A gloved hand starts a hedge trimmer with this handle, on the end of a 2.5 mm rope. Distances run from the starter's seat outward along the rope.

- The seat is a flat ring, 12.6 mm across. A bush in it, 8.1 mm thick and tapering to 7 mm, stands 2.6 mm proud. The handle must centre itself on it at rest.
- The socket leaves 10 mm of radius round the rope.
- The starter's rim is a 96 mm circle, centred 36.5 mm behind the seat and 18.5 mm to one side of the rope. Fingers need 18 mm between it and the handle.
- Three fingers pull with 150 N; width at least 65 mm.
- The rope ends in a 6.2 mm knot, out of the fingers' way.
- A soft skin, 1.1 mm thick and 0.25 mm proud, will be moulded over the finger side.
- 100,000 a year, cheaply.

Three fingers can't share a rope's two sides equally, so the handle is an unequal T, 77 mm wide: one finger on the short arm, two on the long one. The long arm lies on the side where the starter's rim bulges and slants away from it.

Polypropylene is cheap and tough, and a soft skin of TPE bonds to it. A sunk panel for that skin runs over both faces and round the finger side, with room for a groove at its edge where the second mould shuts off.

The foot is 14.4 mm across, so it covers the seat. Its mouth is countersunk from 11.4 to 9 mm and finds the bush. The bore narrows to 3.2 mm, which the knot can't pass.

The bar is hollowed from the back into four cells with 1.5 mm ribs. This avoids a thick lump that would sink, and the second cell hides the knot. One slide forms the hollows and another the bore.

The model, in CadQuery:

```python
"""Handle."""

import math
import cadquery as cq

DRAFT = 0.6
NOSE_CONE = 1.2
BAR_T, NECK_W, FINGER_R, BACK_R = 12.8, 12.4, 6, 2.7
BLANK_AT, BLANK, BACK, BACK_ARC = (9, 50), (80, 64), (83.5, -108.3), 185
SCALLOPS = [((-8.5, -8.5), 37), ((23.5, 13.5), 25.5), ((42.5, 20), 26.7)]  # centre and radius
THROATS, THROAT_R, CREST, CREST_R = [(-6, 29), (6, 33)], 3, (23.5, 40), 8
ENDS, END_R = [(-29.5, 25), (-10, 5), (20, 5), (47.5, 46), (47.5, 54), (45, 76), (-25.5, 76)], 3
FOOT_R, FOOT_L, FLARE_L = 7.2, 8.5, 3.5
PANEL_PROUD = 0.25
PANEL_ARC = 140
PANEL_HEM = [(44, 40), (10, 19.2), (-10, 12), (-23, 18)]
HEEL, PEAK, VALLEY, TOE = (-24.4, 36.3), (12, 57), (4.4, 46.5), (37.6, 62)  # corners of the grip's panel
GRIP_T, BORE_D, FOOT_BORE_D, FOOT_MOUTH_D, CORE_WALL, CELL_W, KNOT_Y = 1.1, 3.2, 9, 11.4, 3, 7.7, 30
CELLS = [(-26.5, -8, 53), (-6.5, 9, 62), (10.5, 27, 69), (28.5, 43.5, 73)]  # from, to and top of each hollow


def lean(height):
    """What a drafted wall gains over this height."""
    return height * math.tan(math.radians(DRAFT))


def corner(point):
    return cq.selectors.NearestToPointSelector((*point, 0))


def bar(inset, thick, back_r=0):
    """The T of the handle, longer than its ends; without back_r it runs on past the back."""
    outline = (
        cq.Sketch()
        .push([BLANK_AT])
        .rect(*BLANK)
        .push([BACK])
        .circle(BACK_ARC - (inset if back_r else -5), mode="i")
    )
    for centre, radius in SCALLOPS:
        outline.push([centre]).circle(radius + inset, mode="s")
    outline.push([(0, FOOT_L - 1 + KNOT_Y / 2)]).rect(NECK_W - 2 * inset, KNOT_Y).reset().clean()
    for point in THROATS:
        outline.reset().vertices(corner(point)).fillet(THROAT_R + inset)
    outline.reset().vertices(corner(CREST)).fillet(CREST_R - inset).reset()

    form = cq.Workplane("XY", origin=(0, 0, -thick / 2)).placeSketch(outline).extrude(thick)
    form = (
        form.faces("|Z")
        .edges()
        .filter(lambda e: e.geomType() == "CIRCLE" or e.Length() > NECK_W > abs(e.Center().x))
        .sort(lambda e: e.Length())[:-2]
        .fillet(FINGER_R - inset)
    )
    if back_r:
        form = form.faces("|Z").edges().sort(lambda e: e.Length())[-2:].fillet(back_r)
    return form


def skin(inset):
    """The handle's form, so far under the grip's surface."""
    return bar(inset, BAR_T - 2 * inset, BACK_R - inset)


def panel(taper):
    """The outline of the grip's panel, with its zigzag, run through the handle."""
    wire = (
        cq.Workplane("XY")
        .moveTo(*HEEL)
        .radiusArc(PEAK, PANEL_ARC)
        .lineTo(*VALLEY)
        .radiusArc(TOE, PANEL_ARC)
    )
    for point in PANEL_HEM:
        wire = wire.lineTo(*point)
    outline = cq.Sketch().face(wire.close().val())
    for point, radius in ((HEEL, 2.5), (TOE, 3), (PEAK, 0.8), (VALLEY, 0.4)):
        outline.reset().vertices(corner(point)).fillet(radius)
    outline.reset()
    return cq.Workplane("XY").placeSketch(outline).extrude(BAR_T / 2 + 0.5, both=True, taper=taper)


def handle_outside():
    """The handle before it is hollowed."""
    ends = cq.Sketch().polygon([*ENDS, ENDS[0]])
    for point in (ENDS[0], ENDS[3]):
        ends.reset().vertices(corner(point)).fillet(END_R)
    ends.reset()
    foot = (
        cq.Workplane("XY")
        .polyline([(0, 0), (FOOT_R, 0), (FOOT_R, FOOT_L), (NECK_W / 2 - 0.7, FOOT_L + FLARE_L), (0, FOOT_L + FLARE_L)])
        .close()
        .revolve(360, (0, 0, 0), (0, 1, 0))
    )
    return (
        cq.Workplane("XY")
        .placeSketch(ends)
        .extrude(BAR_T, both=True, taper=2)
        .intersect(skin(PANEL_PROUD))
        .cut(panel(-1).cut(skin(GRIP_T)))
        .union(foot)
    )


def handle_cells():
    """Hollows between ribs, open at the back; the second one hides the knot"""
    form = cq.Workplane("XY")
    for left, right, top in CELLS:
        form = form.union(
            cq.Workplane("XZ", origin=((left + right) / 2, top, 0))
            .placeSketch(cq.Sketch().rect(right - left, CELL_W).vertices().fillet(1).reset())
            .extrude(top - (KNOT_Y if left < 0 < right else 20), taper=DRAFT)
        )
    return form.intersect(bar(CORE_WALL, CELL_W + 0.4))


def handle_bore():
    """The rope's way through the neck, wider and countersunk in the foot, where it finds the seat's bush"""
    return (
        cq.Workplane("XY")
        .polyline([
            (0, 0), (FOOT_MOUTH_D / 2, 0), (FOOT_BORE_D / 2, NOSE_CONE), (FOOT_BORE_D / 2 - lean(FOOT_L), FOOT_L - 2),
            (BORE_D / 2 + lean(KNOT_Y - FOOT_L), FOOT_L + 2), (BORE_D / 2, KNOT_Y), (0, KNOT_Y),
        ])
        .close()
        .revolve(360, (0, 0, 0), (0, 1, 0))
    )


result = handle_outside().cut(handle_cells()).cut(handle_bore())
```
